A sonar of 102 mm diameter and 2.1 kg hangs crosswise under a 25 mm tilting bar, its axis 83 mm below the bar's. Design the block between them, for 15 vehicles a year in sea water. From the bar's axis: a clamp half closes over the bar from above, 25 mm wide along the bar, and its two M5 screws come down 26 mm fore and aft, to 14 mm below the axis. Two 9 mm steel bands hold the sonar, 41 mm fore and aft. The bar has a 6.1 mm hole in its underside for a dowel. If the sonar is knocked, the block must pass 4 N m to the bar without turning on it, since a slipping clutch in the drive protects the rest.

A knock on the sonar twists the block round a smooth bar, and screw friction alone is a poor guard of the sonar's angle. So the block has a reamed 6 mm hole for a dowel in the middle of its bar seat, 13 mm deep. At 4 N m the dowel carries 4/0.0125 = 320 N, which presses the hole's mouth with about 18 MPa.

Acetal spares the finish of bar and sonar and needs no coating. The block is milled from plate in three set-ups: outline and bar seat along the bar, the holes from above, and the sonar's hollow from below.

Its top is half a clamp, with M5 threads 14.5 mm deep. The underside is hollowed to the sonar's 51 mm radius and reaches 1.2 mm down past its crown, which gives a seat 22 mm wide instead of a line. A toe runs out fore and aft, to 94 mm over all, and each has a flat back for its band. The toes are only 4 mm thick over the crown, so the bands pull close to the sonar.

The model, in build123d:

```python
"""Sonar saddle. The bar's axis is the z axis, from one end face of the block; y points up and x fore and aft."""

from collections import namedtuple
from functools import cache
from build123d import *

TUBE_D = 25
TUBE_R = TUBE_D / 2
SONAR_R = 51
CLAMP_W = 25
CLAMP_SCREW = 26
CLAMP_HALF = 31.5
SADDLE_BAND = 41
SADDLE_TOE = 4
SONAR_DROP = 83
SONAR_SUNK = 1.2
KEY_D, SONAR_KEY_SUNK = 6, 12  # the dowel that keys the block to its bar: diameter, and depth in the block
Y = Vector(0, 1, 0)
SIDES = (1, -1)
PITCH = {2: 0.4, 2.5: 0.45, 3: 0.5, 4: 0.7, 5: 0.8, 6: 1, 8: 1.25, 10: 1.5, 12: 1.75}
Bore = namedtuple("Bore", "at along d depth sink flat ream tap pitch thread", defaults=(0, False, False, 0, 0, 0))


def tapped(at, along, size, thread, pitch=None, through=False):
    pitch = pitch or PITCH[size]
    return Bore(at, along, round(size - pitch + 0.001, 2 if size < 3 else 1), thread + (0 if through else 2 * pitch), tap=size, pitch=pitch, thread=thread)


def facing(at, way):
    return Plane(Vector(at), z_dir=Vector(way)).location


def outline(*points, plane=Plane.XY):
    """A closed sketch; a third number rounds that corner."""
    with BuildSketch(plane) as sketch:
        Polygon(*[p[:2] for p in points], align=None)
        for p in (p for p in points if len(p) == 3):
            fillet(sketch.vertices().sort_by_distance((p[0], p[1], 0))[0], p[2])
    return sketch.sketch


def half_section(*points):
    return outline(*points, plane=Plane.XZ)


@cache
def hole_room(d, depth, sink, flat, tap, thread):
    mouth = (tap or d) / 2
    top = [(sink / 2, -0.2), (sink / 2, 0), (mouth, sink / 2 - mouth)] if sink else [(mouth, -0.2)]
    step = [(mouth, thread), (d / 2, thread)] if tap else []
    foot = [(d / 2, depth)] if depth > thread else []
    with BuildPart() as room:
        revolve(half_section((0, -0.2), *top, *step, *foot, (0, depth + (0 if flat else 0.3 * d))), Axis.Z)
    return room.part


def holes(bores):
    return [facing(h.at, h.along) * hole_room(h.d, h.depth, h.sink, h.flat, h.tap, h.thread) for h in bores]


SONAR_KEY_HOLES = [Bore((0, 1 - TUBE_R, CLAMP_W / 2), -Y, KEY_D, SONAR_KEY_SUNK + 2, ream=True)]
SADDLE_HOLES = [tapped((s * CLAMP_SCREW, -1, CLAMP_W / 2), -Y, 5, 14.5) for s in SIDES]


def saddle(drop, r, sunk, bores):
    """Lower half of a bar clamp, hollowed underneath for a round instrument, with a toe at each end for a band."""
    toe, sole, end = r - drop + SADDLE_TOE, r - drop - sunk, SADDLE_BAND + 6
    half = [(end, sole), (end, toe, 1), (CLAMP_HALF - 0.5, toe, 5.2), (CLAMP_HALF, -1)]
    with BuildPart() as block:
        with BuildSketch():
            add(outline(*half, *[(-p[0], *p[1:]) for p in half[::-1]]))
            Circle(TUBE_R, mode=Mode.SUBTRACT)
        extrude(amount=CLAMP_W)
        with Locations((0, -drop, CLAMP_W / 2)):
            Cylinder(r, 3 * end, rotation=(0, 90, 0), mode=Mode.SUBTRACT)
        add(holes(bores), mode=Mode.SUBTRACT)
    return block.part


@cache
def make_sonar_saddle():
    return saddle(SONAR_DROP, SONAR_R, SONAR_SUNK, SADDLE_HOLES + SONAR_KEY_HOLES)


result = make_sonar_saddle()
```
